- Function: carries a servo motor's torque to the large gear that turns a robot's waist.
- Datum: the motor's mounting face, measured along its shaft, which points down.
- Motor shaft: 35 mm diameter, 79 long, 10 mm key, M12 thread in its end; a 41 mm collar round it ends at 12 mm.
- Large gear: 127 teeth, module 2, 150 mm from the shaft's axis, its face from 138 to 166 mm.
- A ball bearing, 55 × 90 × 18, sits in the turret from 85 to 103 mm.
- Beyond the bearing the casting narrows to 64 mm, and round the teeth to a 55 mm pocket that ends at 171 mm. The piece goes in with the motor, from above.
- Torque 35 N m rated, 88 peak, both ways; up to 2,950 rpm, in grease.
- 200 pieces a year.

The centre distance of 150 mm and 127 teeth leave 23 teeth for the pinion. Its 50 mm tip diameter passes down the 55 mm pocket.

The teeth are far past the end of the shaft, so the pinion is a long sleeve that grips the shaft at the top and runs in the bearing on its way down. The shaft ends at 79 mm, before the journal, so bore and keyway do not weaken the part inside the bearing. A 62 mm hub gives the bearing its shoulder.

At peak the tooth force is 88 / 0.023 / cos 20° = 4.1 kN. It acts 43 mm from the journal's step and bends the 40 mm neck to 28 MPa. The teeth are 30 mm long, 1 mm over the wheel at each side.

An M12 screw through the middle draws the sleeve onto the shaft; its head is sunk among the teeth. The part is turned and hobbed from 42CrMo4, with the teeth induction-hardened and journal and bore ground. In a plain bore the keyway would end blind at the closed floor, where a slotting tool cannot run out. So the bore has a turned groove at its floor, 44 mm in diameter, from 74 to 79 mm. It clears the keyway's corners, which lie on 42.8 mm, and leaves the hub a 9 mm wall; the grinding wheel runs out there too.

The part in build123d (millimetres):

```python
"""Waist pinion. z runs up, and the motor's face is at z = 475: a point that lies d below that face is at z = 475 - d."""

import math
from collections import namedtuple
from build123d import *

EDGE = 0.5
PRESS = 0.012
MODULE, BACKLASH = 2, 0.16
SPLINE_MODULE = 0.5
SPLINE_SHIFT = 0.3
SPLINE_PLAY = 0.02
DRILL_POINT = math.tan(math.radians(31))


def up(z):
    return Pos(0, 0, z)


def spin(angle):
    return Rot(0, 0, angle)


def each(place, spots):
    return [place * Pos(*spot) for spot in spots]


def belt(circles, inset=0):
    """The outline that runs anticlockwise round circles (x, y, r); a negative r is a hollow bend."""
    circles = [(Vector(x, y), r - inset) for x, y, r in circles]
    runs = []
    for (a, ra), (b, rb) in zip(circles, circles[1:] + circles[:1]):
        angle = math.atan2((b - a).Y, (b - a).X) - math.acos((ra - rb) / (b - a).length)
        out = Vector(math.cos(angle), math.sin(angle))
        runs.append((a + out * ra, b + out * rb, Vector(-out.Y, out.X)))
    edges = []
    for (start, end, way), following in zip(runs, runs[1:] + runs[:1]):
        edges += [Edge.make_line(start, end), Edge.make_tangent_arc(end, way, following[0])]
    return Wire(edges)


def polygon(points):
    return Face(Wire.make_polygon([Vector(*p) for p in points]))


def spun(points, place=Location()):
    """Points (r, z) revolved about z."""
    return Solid.revolve(polygon([(r, 0, z) for r, z in points]), 360, Axis.Z).moved(place)


def rod(d, z0, z1, place=Location()):
    return Solid.make_cylinder(d / 2, z1 - z0).moved(place * up(z0))


def block(x0, x1, y0, y1, z0, z1):
    return Solid.make_box(x1 - x0, y1 - y0, z1 - z0).moved(Pos(x0, y0, z0))


def cut(*shapes):
    add(list(shapes), mode=Mode.SUBTRACT)


Keyseat = namedtuple("Keyseat", "d z width length depth")


def hole_solids(h):
    r, mouth = h.d / 2, (h.tap or h.d) / 2
    side = [(h.sink / 2, 0), (r, r - h.sink / 2)] if h.sink else [(mouth, 0)]
    side += [(mouth, -h.thread), (r, -h.thread)] if h.tap else []
    tool = [(0, 1), (side[0][0], 1), *side, (r, -h.depth), (0, -h.depth - (0 if h.flat else r * DRILL_POINT))]
    return [spun(tool, place) for place in each(h.place, h.spots)]


def drill(patterns):
    if patterns:
        cut(*(solid for h in patterns for solid in hole_solids(h)))


def key_outline(width, length):
    return Face(belt([(0, (width - length) / 2, width / 2), (0, (length - width) / 2, width / 2)]))


def key_place(seat):
    """On the keyseat's floor, which faces +x."""
    return Plane((seat.d / 2 - seat.depth, 0, seat.z), (0, 1, 0), (1, 0, 0)).location


def key_solid(seat, height):
    return Solid.extrude(key_outline(seat.width, seat.length), (0, 0, height)).moved(key_place(seat))


def keyway(d, width, deep, z0, z1):
    return block(0, d / 2 + deep, -width / 2, width / 2, z0, z1)


Round = namedtuple("Round", "start outside inside lead", defaults=((), None))


def flank(start, steps, inside=False, edge=EDGE, lead=None):
    """The points (r, z) of one side, with its outer corners chamfered."""
    way, points, z0 = 1 if inside else -1, [], start
    for k, (d, z1) in enumerate(steps):
        free = [d > 0 and (not 0 <= j < len(steps) or way * (steps[j][0] - d) > 2.5 * edge) for j in (k - 1, k + 1)]
        points += [(d / 2 + way * edge, z0), (d / 2, z0 + edge)] if free[0] else [(d / 2, z0)]
        points += [(d / 2, z1 - edge), (d / 2 + way * edge, z1)] if free[1] else [(d / 2, z1)]
        z0 = z1
    if lead:
        points[:2] = [(steps[0][0] / 2 - lead[0], start), (steps[0][0] / 2, start + lead[1])]
    return [p for p, q in zip(points, [None] + points) if p != q]


def turn(shape, edge=EDGE):
    inside = flank(shape.start, shape.inside or [(0, shape.outside[-1][1])], True, edge)
    for _ in range(2):  # a blind bore leaves the axis
        if len(inside) > 2 and inside[-1][0] == inside[-2][0] == 0 and inside[-1][1] == inside[-2][1]:
            inside.pop()
        inside.reverse()
    revolve(polygon([(r, 0, z) for r, z in flank(shape.start, shape.outside, False, edge, shape.lead) + inside[::-1]]), Axis.Z)


def tooth_gap(teeth, module, backlash, shift=0, depth=2.4):
    """One flank of a tooth gap that is centred on +x, from the root to past the tip, as (r, angle)."""
    pitch_r, alpha = teeth * module / 2, math.radians(20)
    base, root = pitch_r * math.cos(alpha), pitch_r + (shift - 1.25) * module
    involute = lambda r: math.tan(math.acos(min(base / r, 1))) - math.acos(min(base / r, 1))
    half = ((math.pi - 4 * shift * math.tan(alpha)) * module + backlash) / 4 / pitch_r - involute(pitch_r)
    return [(r, half + involute(r)) for r in (root + module * depth * k / 4 for k in range(5))]


def gap_outline(side, shift=0):
    left, right = ([Vector(r * math.cos(a) - shift, way * r * math.sin(a)) for r, a in side] for way in (1, -1))
    return Wire([Edge.make_spline(right), Edge.make_line(right[-1], left[-1]), Edge.make_spline(left[::-1]), Edge.make_line(left[0], right[0])])


def tip_d(teeth):
    return MODULE * (teeth + 2)


def grooves(side, count, first, z0, z1):
    """Equal grooves round z; first is in pitches from +x."""
    groove = Solid.extrude(Face(gap_outline(side)), (0, 0, z1 - z0))
    return [groove.moved(up(z0) * spin((k + first) * 360 / count)) for k in range(count)]


def tooth_gaps(teeth, z0, z1):
    """Between spur teeth, the first of which is centred on +x."""
    return grooves(tooth_gap(teeth, MODULE, BACKLASH), teeth, 0.5, z0 - 0.1, z1 + 0.1)


def spline_teeth(d):
    return round(d / SPLINE_MODULE) - 3


def spline_gap(d, play=SPLINE_PLAY):
    return tooth_gap(spline_teeth(d), SPLINE_MODULE, play, SPLINE_SHIFT, 2.5)


def spline_gaps(d, z0, z1):
    return grooves(spline_gap(d), spline_teeth(d), 0.5, z0 - 0.1, z1 + 0.1)


Motor = namedtuple("Motor", "square flange body cap cap_d spigot circle screw shaft shaft_length key end_screw socket")
MAIN_MOTOR = Motor(176, 18, 250, 43, 104, 114.3, 100, 12, 35, 79, Keyseat(35, 54, 10, 44, 5), 12, 90)
WAIST_Z = 290
WAIST_PINION_TEETH = 23
WAIST_MOTOR_Z = 475
PINION_BEARING_Z = 372
CENTRE_GEAR_Z = WAIST_Z + 19


def circlip_groove(clip):
    return rod(max(clip.groove, clip.seat + 1), clip.z, clip.z + clip.width) - rod(min(clip.groove, clip.seat - 1), clip.z, clip.z + clip.width)


WAIST_PINION_CUT, WAIST_PINION_KEYWAY, PINION_SCREW_Z = (WAIST_PINION_TEETH, CENTRE_GEAR_Z - 1, CENTRE_GEAR_Z + 29), (35, 10, 3.3, 398, 460), CENTRE_GEAR_Z + 12
WAIST_PINION = Round(WAIST_PINION_CUT[1], [(tip_d(WAIST_PINION_TEETH), WAIST_PINION_CUT[2]), (40, 366), (55 + PRESS, PINION_BEARING_Z + 18), (62, 460)],
                     [(20, PINION_SCREW_Z), (13.5, WAIST_MOTOR_Z - MAIN_MOTOR.shaft_length), (44, 401), (35, 460)])  # slotting tool and grinding wheel run out in the 44 mm groove
shape = WAIST_PINION
holes = ()
keyseats = ()
slots = [WAIST_PINION_KEYWAY]
teeth = WAIST_PINION_CUT
spline = None
circlips = ()

with BuildPart() as piece:
    turn(shape)
    drill(holes)
    for seat in keyseats:
        cut(key_solid(seat, 10))
    for slot in slots:
        cut(keyway(*slot))
    for clip in circlips:
        cut(circlip_groove(clip))
    gaps = tooth_gaps(*teeth) if teeth else []
    gaps += spline_gaps(*spline) if spline else []
    if gaps:
        cut(*gaps)

result = piece.part
```
